Eight hydraulic hoses leave an underwater arm through one slot in its aluminium side plate. They have to be kept in order and clear of the slot's edges.

- Slot: 146 mm by 20 mm, with 6.5 mm corner radii, through an 18 mm plate. Its centre is the datum.
- Hoses: 9 mm outside diameter, on the slot's long centreline at ±9, ±27, ±45 and ±63 mm.
- The hose ends pass through the open slot first and are wider than the hoses. The part is added afterwards, round hoses that are already connected.
- The hoses pull and twist as the wrist moves.
- Nothing may stand proud of the plate's outer face, and no screws are available there.
- It must come out by hand when a hose is changed.
- Sea water, deck sunlight and traces of hydraulic oil.
- Quantity: six a year.

Since the hoses are connected before this part goes in, each of its holes has to open. I cut a 3 mm slot from every hole to one long edge, and the rubber spreads to let the hose in.

Nitrile sheet, 6 mm thick, suits the oil and can be cut to outline without a mould. It lies within the 18 mm plate, flush with the outer face. Sunlight ages nitrile, so it is a part to look at during service.

The outline is 146.8 by 20.8 mm with 6.9 mm corners, 0.4 mm over the slot all round. That squeeze holds it without screws, and a hand can still pull it out.

The eight 9 mm holes stand 18 mm apart, which leaves 9 mm of rubber between hoses. At the ends and along the closed edge there is 5.9 mm, so no hose touches the plate.

CAD program (build123d, mm):

```python
"""Hose comb. A rubber grommet for eight hoses, a little larger than its slot"""

from build123d import *

HOSE = 9
HOSE_SLOT, COMB_T = (146, 20, 6.5), 6
STATIONS = (-54, -18, 18, 54)
WORK_PORT = 9
WORK_PORTS = [x + side * WORK_PORT for x in STATIONS for side in (-1, 1)]

length, height, radius = HOSE_SLOT
with BuildPart() as comb:
    with BuildSketch():
        RectangleRounded(length + 0.8, height + 0.8, radius + 0.4)
        with Locations([(x, 0) for x in WORK_PORTS]):
            Circle(HOSE / 2, mode=Mode.SUBTRACT)
            Rectangle(3, height, align=(Align.CENTER, Align.MIN), mode=Mode.SUBTRACT)
    extrude(amount=COMB_T)

result = comb.part
```
